The lid of a 1U patch panel keeps fingers and swarf off the wiring, bonds to the earthed frame and must come off with a screwdriver and no loose parts; 50,000 a year are needed, at most 0.4 kg each. Measured from the middle of the frame's lower front edge (y rearward, z up), it meets a 1.5 mm thick front flange, 447 wide with its top at z 42.85, flat to y 9.3 and then sloping down 15° to y 13; a tray 441 wide with its top at z 1.5; and two M3 posts at x ±213, y 88.5, topped at z 5, whose screws back off 1 mm. The frame is painted, except on the flange's rear edge and the posts. It may reach 450 wide and z 44, has to clear jacks 26.2 high, and lets 8 mm cables out at the rear below z 15.6.

Stamped 0.8 mm galvanised steel gives about 0.054 m² x 0.8 mm x 7,850 kg/m³ = 0.34 kg; 1 mm would exceed the limit. It stays unpainted so that it bonds where it touches bare metal: with its tongues at the flange's rear edge and with its feet on the posts.

The lid slides on from the rear. Its front edge lies on the flange, and three tongues, 15 mm wide, duck under the flange to press up against it. Formed to lie level there, they would only touch its lower edge, at z 40.5, without any force. Their first bend is therefore 1.5° shallower: free, they stand 0.19 mm higher at that edge, and the flange springs them down. The sides straddle the tray with 0.3 mm of play and ride on bent-in shoes. Above z 38 they start only at y 14, because the flange is wider than they are.

Two feet rest on the posts. Their 3.4 mm slots open forwards with a widened entry, so the screws need only be slackened. The rear skirt stops at z 17, above the cables, and ends in a hem, so that jackets meet a fold and not a cut edge.

The part in CadQuery (millimetres):

```python
"""Cover."""

from math import cos, radians, sin
import cadquery as cq

FACE_H = 43.65
SHEET, SHEET_R = 1.5, 1.5  # the frame's sheet and the inner radius of its bends
RAMP_ANGLE, RAMP_L = 15, 3.2  # the flange's bare rear edge slopes down and leads the cover on
TRAY_W = 441
CORNER_X = 213
CORNER_Y = 88.5
FOOT_Z = 5
M3_CLEAR = 3.4
COVER_Y, COVER_D = 8, 82
COVER_T, COVER_R, COVER_PLAY, RELIEF = 0.8, 1, 0.3, 1
TONGUE_PITCH, TONGUE_W, TONGUE_Y = 208, 15, 20
TONGUE_ANGLE = 35
TONGUE_FLAT = 2.4
TONGUE_LEAD = 20
TONGUE_L = 4
TONGUE_FREE = 1.5  # degrees that the tongues stand higher when free, before the flange springs them down
SIDE_Y, SHOULDER_Y, SHOE_Y, SHOE_W = 2, 14, 37, 3  # the sides straddle the tray and slide on it by their shoes
FOOT_X, FOOT_W, FORK_LEAD = 208.5, 11, 1  # forked feet, whose screws are only slackened
SKIRT_Z, HEM_R, HEM_L = 17, 0.8, 4  # the hemmed rear skirt that the cables pass under
COVER_W = TRAY_W + 2 * (COVER_PLAY + COVER_T)
COVER_BEND = COVER_T + COVER_R
TONGUE_DROP = COVER_T + SHEET + SHEET_R * (1 - cos(radians(RAMP_ANGLE))) + RAMP_L * sin(radians(RAMP_ANGLE))
TONGUE_RAMP = (TONGUE_DROP - (2 * COVER_R + COVER_T) * (1 - cos(radians(TONGUE_ANGLE)))) / sin(radians(TONGUE_ANGLE))
TONGUE_RUNS = [(RELIEF / 2, TONGUE_ANGLE - TONGUE_FREE, COVER_R), (TONGUE_RAMP, -TONGUE_ANGLE, COVER_R), (TONGUE_FLAT, TONGUE_LEAD, COVER_R), (TONGUE_L, 0, 0)]
COVER_RUNS = [(COVER_D - COVER_BEND - COVER_Y, -90, COVER_R), (FACE_H - COVER_BEND - COVER_T - HEM_R - SKIRT_Z, -180, HEM_R), (HEM_L, 0, 0)]
FOOT_RUNS = [(COVER_W / 2 - COVER_BEND - FOOT_X, 90, COVER_R)]
SHOE_RUNS = [(SHOE_W, 90, COVER_R)]


def polar(point, length, angle):
    """The point at a distance and an angle from another."""
    return point[0] + length * cos(radians(angle)), point[1] + length * sin(radians(angle))


def strip(workplane, start, heading, thickness, runs):
    """The section of a bent strip, drawn around its outline from the start of its middle."""
    out = [move for length, turn, radius in runs for move in ((length, 0), (radius, turn))]
    back = [(size, -turn) for size, turn in reversed(out)]
    point = polar(start, thickness / 2, heading - 90)
    outline = workplane.moveTo(*point)
    for moves in (out, back):
        for size, turn in moves:
            if turn:
                radius = size + (thickness if turn > 0 else 0)  # the outline runs outside the left bends
                middle = polar(point, 2 * radius * sin(radians(abs(turn) / 4)), heading + turn / 4)
                point = polar(point, 2 * radius * sin(radians(abs(turn) / 2)), heading + turn / 2)
                outline = outline.threePointArc(middle, point)
                heading += turn
            elif size:
                point = polar(point, size, heading)
                outline = outline.lineTo(*point)
        point = polar(point, thickness, heading + 90)
        outline = outline.lineTo(*point)
        heading += 180
    return outline.close()


def cover_side_points():
    """A side of the cover between its bends, as (y, z): before its shoe, between shoe and foot, and behind the foot."""
    top, knee, sole, ankle = FACE_H - COVER_BEND, FACE_H - 3 * COVER_BEND, SHEET + COVER_BEND, FOOT_Z + COVER_BEND
    heel, toe, corner = CORNER_Y - FOOT_W / 2, CORNER_Y + FOOT_W / 2, COVER_D - COVER_BEND - RELIEF / 2
    return [(SHOULDER_Y, top), (SHOULDER_Y, knee), (SIDE_Y, knee), (SIDE_Y, 0), (SHOE_Y - RELIEF, 0),
            (SHOE_Y - RELIEF, sole + COVER_T), (SHOE_Y, sole + COVER_T), (SHOE_Y, sole),
            (COVER_D, sole), (COVER_D, ankle + COVER_T), (heel, ankle + COVER_T), (heel, ankle),
            (toe, ankle), (toe, 2 * ankle), (COVER_D, SKIRT_Z), (COVER_D, knee), (corner, knee), (corner, top)]


half, middle, root = COVER_W / 2 - COVER_BEND, FACE_H - COVER_T / 2, TONGUE_Y + RELIEF / 2
heel = CORNER_Y - FOOT_W / 2

# top and rear skirt, notched for the tongues and the shoulders
cover = strip(cq.Workplane("YZ"), (COVER_Y, middle), 0, COVER_T, COVER_RUNS).extrude(half, both=True)
cover = cover.cut(
    cq.Workplane(origin=(0, root / 2, FACE_H))
    .rarray(TONGUE_PITCH, 1, 3, 1)
    .box(TONGUE_W + 2 * RELIEF, root, 2 * COVER_T)
)
cover = cover.cut(
    cq.Workplane(origin=(0, SHOULDER_Y / 2, FACE_H))
    .rarray(2 * half, 1, 2, 1)
    .box(TONGUE_W, SHOULDER_Y, 2 * COVER_T)
)

# tongues
tongue = strip(cq.Workplane("YZ"), (root, middle), 180, COVER_T, TONGUE_RUNS).extrude(TONGUE_W / 2, both=True)
for i in (-1, 0, 1):
    cover = cover.union(tongue.translate((i * TONGUE_PITCH, 0, 0)))

# one side, with its upper bend, shoe and forked foot
bend = strip(
    cq.Workplane("XZ", origin=(0, SHOULDER_Y, 0)), (half - COVER_T, middle), 0, COVER_T, [(COVER_T, -90, COVER_R)]
).extrude(SHOULDER_Y + COVER_BEND + RELIEF / 2 - COVER_D)
panel = (
    cq.Workplane("YZ", origin=(COVER_W / 2 - COVER_T, 0, 0))
    .polyline(cover_side_points())
    .close()
    .extrude(COVER_T)
)
shoe = strip(
    cq.Workplane("XZ", origin=(0, SHOE_Y, 0)), (half - SHOE_W, SHEET + COVER_T / 2), 0, COVER_T, SHOE_RUNS
).extrude(SHOE_Y - COVER_D)
foot = strip(
    cq.Workplane("XZ", origin=(0, CORNER_Y, 0)), (FOOT_X, FOOT_Z + COVER_T / 2), 0, COVER_T, FOOT_RUNS
).extrude(FOOT_W / 2, both=True)
fork = cq.Workplane(origin=(CORNER_X, heel, FOOT_Z))
foot = foot.cut(fork.slot2D(FOOT_W + M3_CLEAR, M3_CLEAR, 90).extrude(COVER_T))
foot = foot.cut(fork.polygon(4, M3_CLEAR + 2 * FORK_LEAD).extrude(COVER_T))
side = panel.union(bend).union(shoe).union(foot)

result = cover.union(side).union(side.mirror("YZ"))
```
